Two chain idlers sit between a pair of these arms, one on each side of a 38 mm square centre tube. The tube runs forward from the front face of a cross member 76 mm high. Take x from that face and z from the underside of both.

- Lower idler: on a 12 mm pin at x 146, z 49.
- Upper idler: on an M12 bolt at x 201, z 87. It must shift by 28 mm to take up chain wear.
- The chain passes under the upper idler. One strand runs level to the front; the other climbs to the rear at 57 degrees. Pull is up to 3.5 kN.
- A drive hub of 32 mm radius turns at x 81, z 120, in the plane of the arms.
- A gearbox face stands 29 mm to the right of the centre plane.

Outdoors, in mud. Ten a year.

The chain turns 57 degrees under the upper idler, so the idler is pushed up and forward with 2 × 3.5 × sin 28.7° = 3.4 kN, at 61 degrees to the level. The 13 mm slot lies along that line, where each millimetre of shift takes up the most chain. Its 28 of travel takes up about two pitches of 12.7.

Half of that load reaches each arm, 201 ahead of the cross member. The arm's tail therefore runs back along the centre tube and is welded to the cross member over 66 of height. Even with no help from the tube, 1.47 kN × 201 = 296 N m gives 68 MPa in a 6 mm plate.

The plate also leaves 4 to the gearbox, and its rear edge stands 6 off the drive hub. It is laser-cut from S355 and tumbled. The lower 12 mm hole is reamed in line with its twin after welding.

CAD program (build123d, mm):

```python
"""Idler arm. Its tail runs back along the centre tube to the cross member, as a gusset against the chain's pull.
Drawn about the upper idler's bolt, which is at x 201, z 87 in the brief; the sketch's y is the brief's z.
The constants count from the machine's origin, where the brief's datum lies at x 274, z 198."""

import math
from build123d import *

CLEAR = {3: 3.4, 4: 4.5, 5: 5.5, 6: 6.6, 8: 9, 10: 11, 12: 13}  # clearance holes for metric screws, by thread size


def toward(point, length, angle):
    return point[0] + length * math.cos(math.radians(angle)), point[1] + length * math.sin(math.radians(angle))


def minus(a, b):
    return a[0] - b[0], a[1] - b[1]


TUBE = 38.1
DEEP = 76.2
WALL = 3
MEDIUM = 6
RAIL_BOTTOM = 198
RAIL_TOP = RAIL_BOTTOM + DEEP
CROSS_X = (-292, 31, 255)
CHAIN_PITCH, DRIVE_TEETH, IDLER_TEETH = 12.7, 30, 11  # 08B-1
DRIVE_R, CHAIN_IDLER_R = [CHAIN_PITCH / 2 / math.sin(math.pi / teeth) for teeth in (DRIVE_TEETH, IDLER_TEETH)]
RETURN_IDLER, LOWER_IDLER = (1222, 240), (420, 247)  # the lower idler
UPPER_IDLER = (475, RETURN_IDLER[1] + 2 * CHAIN_IDLER_R)
CHAIN_SLOT = (-12, 16)
CHAIN_SLOT_ANGLE = 61


def outline(*corners):
    """A polygon; a third number rounds that corner."""
    area = sum(a[0] * b[1] - b[0] * a[1] for a, b in zip(corners, corners[1:] + corners[:1]))
    with BuildSketch() as sketch:
        Polygon(*[c[:2] for c in (corners if area > 0 else corners[::-1])], align=None)
        for corner in corners:
            if len(corner) > 2:
                fillet(sketch.vertices().sort_by_distance((*corner[:2], 0))[0], corner[2])
    return sketch.sketch


def holes(points, diameter):
    """Through holes along z."""
    with Locations(*points):
        Hole(diameter / 2)


def plate(sketch, thickness, *patterns):
    """A flat piece on z = 0; each pattern is (points, diameter)."""
    with BuildPart() as part:
        extrude(sketch, amount=thickness)
        for points, diameter in patterns:
            holes(points, diameter)
    return part.part


CENTRE_TUBE_REAR = CROSS_X[2] + TUBE / 2

back, top = minus((CENTRE_TUBE_REAR, RAIL_TOP - WALL - 2), UPPER_IDLER)
with BuildSketch() as shape:
    add(outline((back, -82), (-20, -82), (-20, -34, 8), (62, -12, 24), (-56, 84, 10), (-82, 72, 6), (-82, top, 8), (back, top)))
    with Locations(toward((0, 0), sum(CHAIN_SLOT) / 2, CHAIN_SLOT_ANGLE)):
        SlotCenterToCenter(CHAIN_SLOT[1] - CHAIN_SLOT[0], CLEAR[12], rotation=CHAIN_SLOT_ANGLE, mode=Mode.SUBTRACT)

result = plate(shape.sketch, MEDIUM, ([minus(LOWER_IDLER, UPPER_IDLER)], 12))
```
